This fitting joins the foot of a fuse tube to a swinging carrier, on which the tube must fold by 45° once a latch lets go. Measure from the tube's axis and the fitting's lower face. The 24.8 mm tube passes right through, is bonded, and has a 5 mm cross pin 10 mm up and 12 mm ahead. The carrier's 12 mm thick blade is hinged on a 6 mm pin, 29 mm behind and 23.5 mm up; its two stop faces, for straight and folded, lie 10 mm from the pin. The latch has two 1.2 mm teeth, 14 mm apart inside, whose rear faces stand 29 mm behind the axis, from 9 to 14 mm below the face. They hold back about 60 N in the forward direction. The latch's spring fills a 7.4 mm radius round a point 42 mm behind and 16 mm below. Outdoors, 30,000 a year.

The tube socket, hinge ears and latch bar must keep their places to one another, so they are one investment casting in CuAl10 bronze. Only the tube bore and the pin holes are machined.

The body is 32 mm in diameter and 32 mm high, bored 25 mm for a thin layer of adhesive. Two ears, 12.8 mm apart, take the 12 mm blade with 0.4 mm on each side. The slot between them ends in a flat 10 mm ahead of the pin, where both of the blade's stop faces land.

A 10 mm wide lug reaches down between the latch teeth, 2 mm clear of each. It ends in a 5 mm cross bar, 20 mm long, that bears on both. The bar is 35.6 mm from the hinge pin; this long lever keeps the latch load down to about 60 N. It passes the spring with 1.3 mm to spare.

The part in OpenSCAD (millimetres):

```openscad
// Lower ferrule.

$fn = 96;
eps = 0.01;

TUBE_X = 169;
PIVOT_X = 127;
PIVOT_Z = 23;
TOGGLE = [13, 39.5];  // toggle pin, from the pivot
PIN_D = 5;
PIN_X = 12;
TOGGLE_HOLE = 6.1;
KNUCKLE = 10;
DETENT = [10.5, 4];  // latch bar, from the pivot, on which the latch turns too; near it and far from the toggle pin, so that the bar bears lightly
DETENT_D = 5;
DETENT_L = 20;
SOCKET_BORE = 25;
PIN_BOSS_D = 10;
PIN_BOSS_L = 25;
LOWER_Z = 39;
LOWER_D = 32;
LOWER_H = 32;
LOWER_PIN = 10;
EAR_W = 23;
EAR_GAP = 12.8;
EAR_H = 17;
EAR_R = 6;
LUG_W = 10;
LUG_H = 5;
LUG_KNEE = [10, 16];  // reaches down to the detent
LUG_R = 2;

EAR = [PIVOT_X + TOGGLE[0] - TUBE_X, PIVOT_Z + TOGGLE[1] - LOWER_Z];
detent = [PIVOT_X + DETENT[0] - TUBE_X, PIVOT_Z + DETENT[1] - LOWER_Z];
rear = EAR[0] - EAR_H / 2;
back = EAR[0] + KNUCKLE;
outer = PIVOT_X + LUG_KNEE[0] - TUBE_X;
inner = PIVOT_X + LUG_KNEE[1] - TUBE_X;

function unit(v) = v / norm(v);

// The arc that rounds corner b, between its neighbours a and c.
function round_corner(a, b, c, r, steps = 24) =
    let (
        u = unit(a - b),
        w = unit(c - b),
        angle = acos(u * w),
        centre = b + unit(u + w) * r / sin(angle / 2),
        from = b + u * r / tan(angle / 2) - centre,
        to = b + w * r / tan(angle / 2) - centre,
        sweep = 180 - angle
    )
    [for (i = [0 : steps])
        centre + (from * sin(sweep * (1 - i / steps)) + to * sin(sweep * i / steps)) / sin(sweep)];

// A side view in XZ, extruded evenly about y.
module across(width) {
    rotate([90, 0, 0])
        linear_extrude(width, center = true)
            children();
}

// A cylinder along y, at a point of the side view.
module cross_pin(point, d, length) {
    across(length)
        translate(point)
            circle(d = d);
}

module ears() {
    difference() {
        across(EAR_W)
            translate([rear, LOWER_H - EAR_H])
                offset(r = EAR_R) offset(delta = -EAR_R)
                    square([-rear, EAR_H]);
        across(EAR_GAP)
            translate([rear - eps, LOWER_H - EAR_H - eps])
                square([-rear + 2 * eps, EAR_H + 2 * eps]);
    }
}

module lug() {
    root = back + 1;  // runs into the block
    knee_in = [inner, 0];
    knee_out = [outer, LUG_H];
    tip_in = detent + [LUG_R, 0];
    tip_out = detent - [LUG_R, 0];
    across(LUG_W)
        polygon(concat(
            [[root, 0]],
            round_corner([root, 0], knee_in, tip_in, LUG_R),
            [tip_in, tip_out],
            round_corner(tip_out, knee_out, [root, LUG_H], LUG_R),
            [[root, LUG_H]]
        ));
}

module ferrule() {
    difference() {
        union() {
            ears();
            translate([back, -EAR_W / 2, 0])
                cube([-back, EAR_W, LOWER_H]);
            cylinder(d = LOWER_D, h = LOWER_H);
            lug();
            cross_pin(detent, DETENT_D, DETENT_L);
            cross_pin([PIN_X, LOWER_PIN], PIN_BOSS_D, PIN_BOSS_L);
        }
        translate([0, 0, -eps])
            cylinder(d = SOCKET_BORE, h = LOWER_H + 2 * eps);
        cross_pin([PIN_X, LOWER_PIN], PIN_D, LOWER_D + 2);
        cross_pin(EAR, TOGGLE_HOLE, LOWER_D + 2);
    }
}

ferrule();
```
